The part carries two folding propeller blades on top of a drone motor. Datum: the motor's top face, on the shaft's axis.

From below, a 10 mm pilot on the shaft rises 8.5 mm, and four M3 threads lie on a 22 mm square. The blades pivot 40 mm either side of the shaft, each on a 10 mm steel bush held by an M5 x 30 bolt from above. A blade's eye is 28 mm across. Eye and washers take 12.8 mm of height, and above them a 4 mm strap joins both bushes and is screwed down in the middle by an M4.

At 4,080 rpm each blade pulls outward with 1.9 kN and lifts 73.5 N, 240 mm beyond its pivot; the motor gives 5 N m. Rain, dust. Needed: 6,000 a year, six per aircraft.

Pilot, pivots and strap seat must agree closely or the rotor shakes, so I mill the part from 6061-T6 bar. All outlines step down from the top and can be cut from there. The foot's face and the pilot bore follow in a second setup.

The foot is 32 mm square and 4 mm thick, for the M3 screws. The arms are 15 mm wide and 11.5 mm high. If a blade's lift acts rigidly, its moment at the middle block is 73.5 x 0.2585 = 19 N m. On 15 x 11.5²/6 = 331 mm³ that makes 57 MPa, against a yield near 240.

Each bush sits 2.5 mm deep, so hub and strap share the pull. Below it 9 mm is left for the M5 thread. The middle block rises 12.8 mm above the arms to seat the strap. It is 43 mm long, which leaves 4.5 mm to each blade's eye.

The part in FreeCAD (millimetres):

```python
"""Hub."""

import math
import FreeCAD as App
import Part
from FreeCAD import Vector

HUB_SCREW, HUB_FOOT, HUB_PAD, PILOT, PILOT_DEPTH, BLADE_PIVOT = 11, 4, 11.5, 10, 9, 40  # 4 x M3 on a 31 circle
BLADE_ROOT = 11
WASHER_T = 0.5
WAVE_GAP = 0.8
BUSH_D = 10
BUSH_SEAT = 2.5
PITCH = {3: 0.5, 4: 0.7, 5: 0.8}
SIDES = (1, -1)

HUB_SCREWS = [(x * HUB_SCREW, y * HUB_SCREW) for x in SIDES for y in SIDES]
PIVOTS = [(side * BLADE_PIVOT, 0) for side in SIDES]
HUB_TOP = HUB_PAD + WAVE_GAP + BLADE_ROOT + 2 * WASHER_T  # the strap's seat; a wave washer takes up the stack and sets the blade's friction
HUB_RECESS, HUB_RECESS_Y = (26, 6), 9
HUB_TAP = 10  # the thread for the strap's middle screw


def posts(spots, d, z0, z1):
    """Round bosses or holes from z0 to z1."""
    return [Part.makeCylinder(d / 2, abs(z1 - z0), Vector(x, y, min(z0, z1))) for x, y in spots]


def rounded_block(length, width, r, z0, z1):
    """A centred block from z0 to z1, its upright edges rounded by r."""
    block = Part.makeBox(length, width, z1 - z0, Vector(-length / 2, -width / 2, z0))
    return block.makeFillet(r, [e for e in block.Edges if e.BoundBox.ZLength > 1])


def bar_outline(width, end_r, r):
    """The bar with its round ends, the corners between them rounded by r."""
    y = width / 2
    dx = math.sqrt((end_r + r) ** 2 - (y + r) ** 2)
    x = BLADE_PIVOT - dx
    share = end_r / (end_r + r)
    end_x, end_y = BLADE_PIVOT - dx * share, (y + r) * share
    middle = (math.pi / 2 + math.atan2(y + r, dx)) / 2
    mid_x, mid_y = x + r * math.cos(middle), y + r - r * math.sin(middle)
    edges = []
    for side in SIDES:
        start, low, low_mid, low_end, tip, high_end, high_mid, high = [
            Vector(side * px, side * py, 0) for px, py in [
                (-x, -y), (x, -y), (mid_x, -mid_y), (end_x, -end_y),
                (BLADE_PIVOT + end_r, 0), (end_x, end_y), (mid_x, mid_y), (x, y)]]
        edges += [
            Part.LineSegment(start, low).toShape(),
            Part.Arc(low, low_mid, low_end).toShape(),
            Part.Arc(low_end, tip, high_end).toShape(),
            Part.Arc(high_end, high_mid, high).toShape(),
        ]
    return Part.Face(Part.Wire(edges))


def slot(length, width, y, z, height):
    """An upright slot along x; the length is between its end centres."""
    x, r = length / 2, width / 2
    wire = Part.Wire([
        Part.LineSegment(Vector(-x, y - r, z), Vector(x, y - r, z)).toShape(),
        Part.Arc(Vector(x, y - r, z), Vector(x + r, y, z), Vector(x, y + r, z)).toShape(),
        Part.LineSegment(Vector(x, y + r, z), Vector(-x, y + r, z)).toShape(),
        Part.Arc(Vector(-x, y + r, z), Vector(-x - r, y, z), Vector(-x, y - r, z)).toShape(),
    ])
    return Part.Face(wire).extrude(Vector(0, 0, height))


# The hub's three steps, from the foot up
outline = bar_outline(15, 10.5, 4)
plate = rounded_block(2 * HUB_SCREW + 10, 2 * HUB_SCREW + 10, 4, 0, HUB_FOOT)
foot = outline.extrude(Vector(0, 0, HUB_FOOT)).fuse(plate).removeSplitter()
foot = foot.makeFillet(4, [e for e in foot.Edges if e.BoundBox.ZLength > 1
                           and abs(e.CenterOfMass.x) < 20 and abs(e.CenterOfMass.y) < 8])
bar = outline.translated(Vector(0, 0, HUB_FOOT)).extrude(Vector(0, 0, HUB_PAD - HUB_FOOT))
seat = rounded_block(43, 15, 4, HUB_PAD, HUB_TOP)
hub = foot.multiFuse([bar, seat]).removeSplitter()

tap_drill = 4 - PITCH[4]
cuts = [slot(*HUB_RECESS, side * HUB_RECESS_Y, HUB_PAD, HUB_TOP) for side in SIDES]
cuts += posts(HUB_SCREWS, 3.3, 0, HUB_FOOT)
cuts += posts(PIVOTS, 5, 0, HUB_PAD)
cuts += posts(PIVOTS, BUSH_D, HUB_PAD, HUB_PAD - BUSH_SEAT)
cuts += posts([(0, 0)], PILOT, 0, PILOT_DEPTH)
cuts += posts([(0, 0)], tap_drill, PILOT_DEPTH - 1, HUB_TOP)
cuts += posts([(0, 0)], 4, HUB_TOP - HUB_TAP, HUB_TOP + 0.5)
for tool in cuts:
    hub = hub.cut(tool)

result = hub.removeSplitter()
Part.show(result)
```
